Needed: 1,000 a year of the bottom end for a resin cartridge in a laboratory water purifier. Water comes down one PP cylinder, crosses over in this part and rises through the other. Heights are from the cylinders' lower ends as welded; they are moulded 1.5 mm longer, and the weld uses that up.

- The axes are 84 mm apart; each end is 72.4 mm inside and 79.6 mm outside.
- Close the channel moulded between the cylinders: open downward, 6 mm wide, 3.5 mm deep, 13 mm over its walls.
- A porous disc, 72 mm across, has its underside 3.3 mm up in each cylinder and carries the resin.
- The cartridge, about 3 kg when full, stands on a flat steel support 25 mm below and slides off sideways.
- The next cartridge is centred 168 mm away, in line with the two axes.
- Supply tubes have a 4.3 mm bore.
- Ultrapure water at 5 to 35 °C and 3 bar; it must hold 9 bar.

The foot has to turn the water round, carry the resin and resist pressure on two flat ends. PP is right for pure water and can be hot-plate welded to the PP cylinders; injection moulding forms the deep ribs in one shot, with draft.

Each cylinder gets its own 6 mm high rim. At 9 bar one sump pushes with 0.9 x π x 36.2² = 3,700 N, and its 840 mm² weld carries 4.4 MPa on average. Only a narrow channel joins the sumps, so little extra area is under pressure. With the cylinders' half it measures 6 x 9.5 = 57 mm², about four times the tube's 14.5 mm², so it doesn't throttle the flow.

The 3 mm floor is backed by ribs 16 mm high at 12 mm pitch. Their ends lie in one plane, 25 mm below the weld, and slide on the support. Sixteen posts in each sump reach up to the disc, so that it can't sag under the resin.

CAD program (CadQuery, mm):

```python
"""Module foot. z = 0 is the sumps' floor; the cylinders' lower ends lie at z = 6."""

from math import cos, radians, sin, tan
import cadquery as cq

MOULD_DRAFT = 1
TWIN = 84
CAN_WALL = 3.5
PLATE_R, PLATE, RIB_H, RIB, RIB_PITCH, RIM, CHANNEL = 40, 3, 16, 2.2, 12, 6, 6
DISC_D = (72, 60)
DISC_SUNK = 3.5
DISC_PLAY = 0.2


def turned(*profile):
    return cq.Workplane("XZ").polyline(profile).close().revolve(360, (0, 0, 0), (0, 1, 0))


TWINS = [(0, side * TWIN / 2) for side in (-1, 1)]
LOWER_LAND = (DISC_D[0] / 2 + 0.2, PLATE_R - 0.2)


def figure_eight(r, z=0):
    x, y = r * cos(radians(45)), TWIN / 2 - r * sin(radians(45))
    return (
        cq.Workplane("XY", origin=(0, 0, z))
        .moveTo(-x, -y)
        .threePointArc((0, -(TWIN / 2 + r)), (x, -y))
        .tangentArcPoint((x, y), relative=False)
        .threePointArc((0, TWIN / 2 + r), (-x, y))
        .tangentArcPoint((-x, -y), relative=False)
        .close()
    )


def posts(d):
    """They back a disc, stand clear inside the ring-shaped hot plate, and just touch the disc when the weld is at its stop."""
    post = cq.Solid.makeCone(1.4, 1.2, RIM + DISC_SUNK - DISC_PLAY)
    solids = []
    for x, y in TWINS:
        for share, count in ((0.2, 6), (0.4, 10)):
            ring = (
                cq.Workplane("XY", origin=(x, y, 0))
                .polarArray(share * d, 0, 360, count)
                .eachpoint(lambda loc: post.moved(loc), useLocalCoordinates=True)
            )
            solids.extend(ring.vals())
    return cq.Workplane("XY").newObject(solids)


def ribbed_plate():
    """The end of a module: a plate that a grid of ribs stiffens against the pressure."""
    end = (
        figure_eight(PLATE_R)
        .extrude(PLATE)
        .union(figure_eight(PLATE_R - 0.5, PLATE).extrude(RIB_H, taper=MOULD_DRAFT))
    )
    mouths = (
        cq.Workplane("XY", origin=(0, 0, PLATE))
        .rarray(RIB_PITCH, RIB_PITCH, 6, 13)
        .rect(RIB_PITCH - RIB, RIB_PITCH - RIB)
        .extrude(RIB_H)
        .intersect(figure_eight(PLATE_R - 0.5 - RIB, PLATE).extrude(RIB_H))
        .faces(">Z")
        .vals()
    )
    draft = RIB_H * tan(radians(0.6 * MOULD_DRAFT))
    pockets = []
    for mouth in mouths:
        if mouth.Area() > 10:
            top = mouth.outerWire()
            floor = top.offset2D(-draft, "intersection")[0].moved(cq.Location((0, 0, -RIB_H)))
            pockets.append(cq.Solid.makeLoft([top, floor]))
    return end.cut(cq.Compound.makeCompound(pockets))


def make_module_foot():
    """Each cylinder is welded to a rim of its own; a narrow channel leads the water from one sump to the other."""
    inner, outer = LOWER_LAND
    rims = (
        cq.Sketch()
        .push(TWINS)
        .circle(outer + 0.1)
        .reset()
        .rect(CHANNEL + 2 * CAN_WALL + 0.2, TWIN)
        .clean()
    )
    foot = (
        ribbed_plate()
        .rotate((0, 0, 0), (1, 0, 0), 180)
        .union(cq.Workplane("XY").placeSketch(rims).extrude(RIM, taper=MOULD_DRAFT))
    )
    sump = turned((0, 0), (inner - 1.5, 0), (inner - 0.1, 2), (inner, RIM), (0, RIM))
    for x, y in TWINS:
        foot = foot.cut(sump.translate((x, y, 0)))
    channel = (
        cq.Workplane(cq.Plane((0, 0, RIM), (1, 0, 0), (0, 0, -1)))
        .rect(CHANNEL, TWIN)
        .extrude(RIM, taper=MOULD_DRAFT)
    )
    return foot.cut(channel).union(posts(DISC_D[0]))


result = make_module_foot()
```
